- Heights run from the servo's flat base, z 0; y is lengthwise, from the middle.
- Job: close the underside of a small servo, under its circuit board, and take the pull of the case screws.
- The case above ends at z 5.6, 20.2 × 40.5 mm, with a rebate for a lip 0.7 wide and 0.7 high, set 0.8 in from its outline. The rebate breaks off round the screws and for 7.6 at the middle of the −y wall, where the lead passes.
- Four 2 mm screws at 15.4 × 35.2; heads 3.3 across and 1.3 high, which may not stand below z 0.
- Board: 16.4 × 35.2, corners notched, underside at z 2.5; solder tails reach down to z 1.9.
- A soft lead grommet crosses the −y wall at z 4.3. Its neck is 5.7 × 2.9 when free and must be squeezed 0.15 a side. Just inside the wall it widens to a keeper 7.0 × 3.4, 0.8 thick.
- The servo enters a 41 × 20.7 opening base first.
- 100,000 a year, used dry.

Screw heads and board compete for the same 2.5 mm of height in the corners. I set the recess floors at z 1.4, so the 1.3 mm heads stay 0.1 mm inside the base. The backs of the recesses become shelves at z 2.2, which clear the board by 0.3 mm. Elsewhere the floor is 1.2 mm thick and leaves 0.7 mm under the solder tails.

The part is moulded in PA6-GF30 and parts at its rim. Solid columns round the screws carry the clamping force straight up into the case. Lips 0.7 mm high locate the cover, and they stop short of the lead.

The grommet's notch is 5.4 mm wide and 2.6 mm deep from the rim. The case closes it from above, which squeezes the neck by 0.15 mm a side.

A bevel 3 mm high and 1.2 mm deep runs round the base and guides the servo into its opening.

CAD program (FreeCAD, mm):

```python
"""Bottom cover."""

import math
import FreeCAD as App
import Part
from FreeCAD import Vector

CASE_W, CASE_L, CASE_R = 20.2, 40.5, 0.3
DRAFT = 0.6
LOWER_SEAM = 5.6
BOTTOM_W, BOTTOM_L = 20.0, 40.3
BEVEL_H, BEVEL_IN = 3.0, 1.2
RECESS_R, RECESS_H = 2.7, 1.4
DIMPLE_D, DIMPLE_H, DIMPLE_Y, PIP_D, PIP_H = 2.8, 0.35, 0.9, 1.1, 0.2
DECK_DRAFT = 2
SCREW_X, SCREW_Y = 15.4, 35.2
SCREW_CLEAR = 2.2
COLUMN_R = 2.0
WALL = 1.2
INSIDE_R = 0.3
LIP_IN = 0.8
LIP_T = 0.7
LIP_H = 0.7
RIM = LIP_IN + LIP_T
FLOOR_Z = 22.8  # underside of the gear deck
MOTOR_L = 18
MOTOR_REAR_H = 1.5  # the rear bearing, against which the board is soldered
BOARD_T = 0.8
BOARD_Z = FLOOR_Z - MOTOR_L - MOTOR_REAR_H - BOARD_T
SHELF_Z = BOARD_Z - 0.3
LEAD_Z = 4.3
NOTCH_W = 5.4
KEEPER_W = 7.0
NOTCH_H = 2 * (LOWER_SEAM - LEAD_Z)
SCREWS = [(sx * SCREW_X / 2, sy * SCREW_Y / 2) for sx in (-1, 1) for sy in (-1, 1)]


def lean(height, angle=DRAFT):
    """What a drafted wall loses over a height."""
    return height * math.tan(math.radians(angle))


def outline(plan, z, inset=0.0):
    """The wire of a plan at a height, moved inward by inset.

    A plan lists its square corners counterclockwise, each as (x, y, radius).
    """
    arcs = []
    for i, (x, y, r) in enumerate(plan):
        before, after = plan[i - 1], plan[(i + 1) % len(plan)]
        corner = Vector(x, y, z)
        back = Vector(before[0] - x, before[1] - y, 0).normalize()
        ahead = Vector(after[0] - x, after[1] - y, 0).normalize()
        turn = 1 if ahead.cross(back).z > 0 else -1  # -1 at an inward corner
        corner = corner + (back + ahead) * (turn * inset)
        r -= turn * inset
        middle = corner + (back + ahead) * (r * (1 - math.sqrt(0.5)))
        arcs.append((corner + back * r, middle, corner + ahead * r))
    edges = []
    for i, arc in enumerate(arcs):
        edges.append(Part.LineSegment(arcs[i - 1][2], arc[0]).toShape())
        edges.append(Part.Arc(*arc).toShape())
    return Part.Wire(edges)


def rounded_rectangle(width, length, radius, x=0.0, y=0.0):
    """The plan of a rounded rectangle centred on x, y."""
    w, l = width / 2, length / 2
    return [(x + w, y - l, radius), (x + w, y + l, radius), (x - w, y + l, radius), (x - w, y - l, radius)]


def centred_box(width, length, height, x, y, z):
    """A box centred on x, y that stands on z."""
    return Part.makeBox(width, length, height, Vector(x - width / 2, y - length / 2, z))


def drafted(plan, foot, top, angle=DRAFT):
    """A plan drawn from the height foot to the height top; its sides lean in by the angle."""
    return Part.makeLoft([outline(plan, foot), outline(plan, top, lean(abs(top - foot), angle))], True, True)


def hollow(plan, mouth, floor, angle=DRAFT):
    """The room that a core leaves, with a round where its walls meet its floor."""
    core = drafted(plan, mouth, floor, angle)
    return core.makeFillet(INSIDE_R, [e for e in core.Edges if abs(e.CenterOfMass.z - floor) < 0.01])


def corner_blocks(radius):
    """Four blocks that run from round the case screws out past the corners."""
    reach = 12
    x = (SCREW_X + reach) / 2 - radius
    y = (SCREW_Y + reach) / 2 - radius
    return [rounded_rectangle(reach, reach, radius, sx * x, sy * y) for sx in (-1, 1) for sy in (-1, 1)]


def room(width, length, column=COLUMN_R):
    """The plan of the inside, between the walls and the four screw columns."""
    w, l, r = width / 2, length / 2, 2 * INSIDE_R
    x, y = SCREW_X / 2 - column, SCREW_Y / 2 - column
    return [
        (w, -y, r), (w, y, r), (x, y, column),
        (x, l, r), (-x, l, r), (-x, y, column),
        (-w, y, r), (-w, -y, r), (-x, -y, column),
        (-x, -l, r), (x, -l, r), (x, -y, column),
    ]


def lips():
    """The locating lips along the four sides."""
    ring = centred_box(CASE_W - 2 * LIP_IN, CASE_L - 2 * LIP_IN, LIP_H, 0, 0, LOWER_SEAM)
    side = 2 * (COLUMN_R + 0.4)
    gaps = [centred_box(CASE_W - 2 * RIM, CASE_L - 2 * RIM, LIP_H, 0, 0, LOWER_SEAM)]
    gaps += [centred_box(side, side, LIP_H, x, y, LOWER_SEAM) for x, y in SCREWS]
    gaps.append(centred_box(KEEPER_W + 0.8, 4 * WALL, LIP_H, 0, -CASE_L / 2, LOWER_SEAM))
    for gap in gaps:
        ring = ring.cut(gap)
    return ring


upright = LOWER_SEAM - BEVEL_H
bevel = math.degrees(math.atan(BEVEL_IN / BEVEL_H))
inside_w, inside_l = CASE_W - 2 * RIM, CASE_L - 2 * RIM
bottom = rounded_rectangle(BOTTOM_W, BOTTOM_L, CASE_R)
foot = rounded_rectangle(BOTTOM_W - 2 * BEVEL_IN, BOTTOM_L - 2 * BEVEL_IN, CASE_R)
cover = drafted(bottom, LOWER_SEAM, BEVEL_H)
cover = cover.fuse(Part.makeLoft([outline(bottom, BEVEL_H, lean(upright)), outline(foot, 0)], True, True))
cover = cover.removeSplitter()

# Recesses for the screw heads, and the dimple with its pip
for block in corner_blocks(RECESS_R):
    cover = cover.cut(drafted(block, 0, RECESS_H, DECK_DRAFT))
cover = cover.cut(Part.makeCone(DIMPLE_D / 2, DIMPLE_D / 2 - DIMPLE_H, DIMPLE_H, Vector(0, DIMPLE_Y, 0)))
cover = cover.fuse(Part.makeCone(PIP_D / 2, PIP_D / 2 + 0.05, PIP_H, Vector(0, DIMPLE_Y, DIMPLE_H - PIP_H)))
cover = cover.removeSplitter()

# The backs of the four recesses are shelves just clear of the board
cover = cover.cut(drafted(room(inside_w, inside_l), LOWER_SEAM, SHELF_Z))
cover = cover.cut(hollow(room(inside_w - 0.2, inside_l - 0.2, RECESS_R + WALL - 0.3), SHELF_Z, WALL, bevel / 2))
cover = cover.fuse(lips()).removeSplitter()

# Notch for the grommet, and the screw holes
cover = cover.cut(centred_box(NOTCH_W, 4 * WALL, NOTCH_H, 0, -BOTTOM_L / 2, LOWER_SEAM - NOTCH_H))
hole_r, hole_h = (SCREW_CLEAR + 0.05) / 2, LOWER_SEAM - RECESS_H
for x, y in SCREWS:
    cover = cover.cut(Part.makeCone(hole_r, hole_r - lean(hole_h), hole_h, Vector(x, y, RECESS_H)))

result = cover.removeSplitter()
Part.show(result)
```
